This shaft turns with a hose reel's spool and leads air or water into it at 20.7 bar. Positions run from the spool's middle, plus toward the spring motor. Bearing rings, bore 30 mm, sit at +133 to +163 and −155 to −185. Hub flanges, bore 32 and 6.35 thick, have outer faces at ±95.5; discs and, out to −119, a toothed ring follow on the same bore. The outlet pipe, 26.9 outside and 18.9 inside, meets the shaft at −58.4. A swivel with an M27x1.5 socket seats at −197; its 30 mm mouth reaches 9 mm back over a 25x3 O-ring. The motor's arbor, bore 30, drives with 24 N m through an 8x5x25 low key at +202, in line with the pipe; a cover closes the space at +236. Spool and full hose weigh 40 kg. Yearly need: 1,500.

Flanges and pipe are best welded on, so the shaft is mild steel S235, turned from 34.925 mm bar, milled, and zinc plated after welding.

The bar's full diameter remains between ±89.15 mm. Its two shoulders set the hub flanges, which slide on over 31.7 mm seats that also centre the discs and the toothed ring. Beyond these, 29.94 mm seats take the bearings and the arbor, and a shoulder at +132.7 locates the shaft against the motor-side bearing.

A 20 mm bore runs 158 mm in from the swivel end, just far enough to meet an 18 mm port under the pipe. The motor end stays solid for the keyway. The key's flank carries 24 N m/0.015 m = 1,600 N.

The thinnest wall under pressure is about 2.4 mm, at the M27 thread's core, where the hoop stress is only about 9 MPa.

CAD program (CadQuery, mm):

```python
"""Axle. The hub flanges are welded against its shoulders, from the inside.

Its z is plus toward the spring motor, but the constants' places along it are plus toward the swivel.
"""

import cadquery as cq

WIDTH = 320  # of the reel's frame, over the side panels that hold the bearings
SHEET = 2.66
DISC_T = 1.52
DRUM_W = 191
HUB_T = 6.35
HUB_SEAT = 31.7
AXLE_D, AXLE_FRONT, AXLE_BACK = 34.925, -232, 210
NOSE_D, NOSE_PITCH, NOSE_L, NOSE_LAND = 27, 1.5, 13, 2  # M27x1.5 for the swivel, with an O-ring behind it
AXLE_BORE = 20
AXLE_BORE_L = 158
AXLE_PORT = 18
SEAT_D = 29.94
KEY_W = 8
KEY_H = 5
KEY_L = 25
KEY_DEEP = 3.1
KEY_FLOOR = SEAT_D / 2 - KEY_DEEP
BEARING_T = 5.2
RING_FRONT = 22
BEARING_YS = (-WIDTH / 2 + SHEET + BEARING_T / 2, WIDTH / 2 + BEARING_T / 2)
LOCK_H = 22
LOCK_Y = DRUM_W / 2 + DISC_T + LOCK_H
CASE_T = 1.9
CASE_H = 67
COVER_CORNER = 3.1
COVER_AT = CASE_H + COVER_CORNER
EAR_T = 6.35
CASE_Y = -WIDTH / 2 - EAR_T
ARBOR_PLAY = 0.5
ARBOR_FROM, ARBOR_L = CASE_T + ARBOR_PLAY, COVER_AT - CASE_T - 2 * ARBOR_PLAY
ARBOR_Y = CASE_Y - ARBOR_FROM
SEAL_D = 25
SEAL_GROOVE = 4
NOSE_Y = AXLE_BACK - NOSE_L
NOSE_SEAL_Y = NOSE_Y - NOSE_LAND - SEAL_GROOVE / 2
HOSE_D = 29
LAYER_TURNS = 5.5
FIRST_TURN = 0.75
WRAP = HOSE_D + 0.2
RISER_Y = (LAYER_TURNS / 2 - FIRST_TURN) * WRAP


def turned(*corners):
    """A solid about z, from the (r, z) corners of its half section."""
    return cq.Workplane("XZ").polyline(corners).close().revolve(360, (0, 0), (0, 1))


def stud_end(d, pitch, length):
    """Corners of a thread that hangs from z = 0, with its chamfer and its relief."""
    core, relief = d / 2 - 0.75 * pitch, 1.6 * pitch
    return [(0, -length), (core, -length), (d / 2, 0.75 * pitch - length), (d / 2, -relief), (core, -relief), (core, 0)]


KEY_Y, HUB_Y = ARBOR_Y - ARBOR_L / 2, DRUM_W / 2 - HUB_T
FRONT_SHOULDER, BACK_SHOULDER = BEARING_YS[0] + RING_FRONT, LOCK_Y + 2


def drilled(d, depth):
    """What a 140 degree drill takes out, upward from z = 0."""
    return turned((0, 0), (d / 2, 0), (d / 2, depth), (0, depth + d / 2 * 0.364))


def make_ring(bore, outside, thick):
    """Washer."""
    return cq.Workplane("XY").circle(outside / 2).circle(bore / 2).extrude(thick)


seat, hub, nose = SEAT_D / 2, HUB_SEAT / 2, [(r, z - NOSE_Y) for r, z in reversed(stud_end(NOSE_D, NOSE_PITCH, NOSE_L))]
axle = turned((0, -AXLE_FRONT), (seat - 1, -AXLE_FRONT), (seat, -AXLE_FRONT - 1), (seat, -FRONT_SHOULDER), (hub, -FRONT_SHOULDER), (hub, HUB_Y), (AXLE_D / 2, HUB_Y),
              (AXLE_D / 2, -HUB_Y), (hub, -HUB_Y), (hub, -BACK_SHOULDER), (seat, -BACK_SHOULDER), (seat, 0.4 - NOSE_Y), (seat - 0.4, -NOSE_Y), *nose)
axle = axle.cut(make_ring(SEAL_D, AXLE_D, SEAL_GROOVE).translate((0, 0, -NOSE_SEAL_Y - SEAL_GROOVE / 2)))
axle = axle.cut(drilled(AXLE_BORE, AXLE_BORE_L).translate((0, 0, -AXLE_BACK)))

port = cq.Workplane("YZ").center(0, -RISER_Y).circle(AXLE_PORT / 2).extrude(AXLE_D)
keyway = cq.Workplane("YZ").workplane(offset=KEY_FLOOR).center(0, -KEY_Y).slot2D(KEY_L, KEY_W, 90).extrude(KEY_H)

result = axle.cut(port).cut(keyway)
```
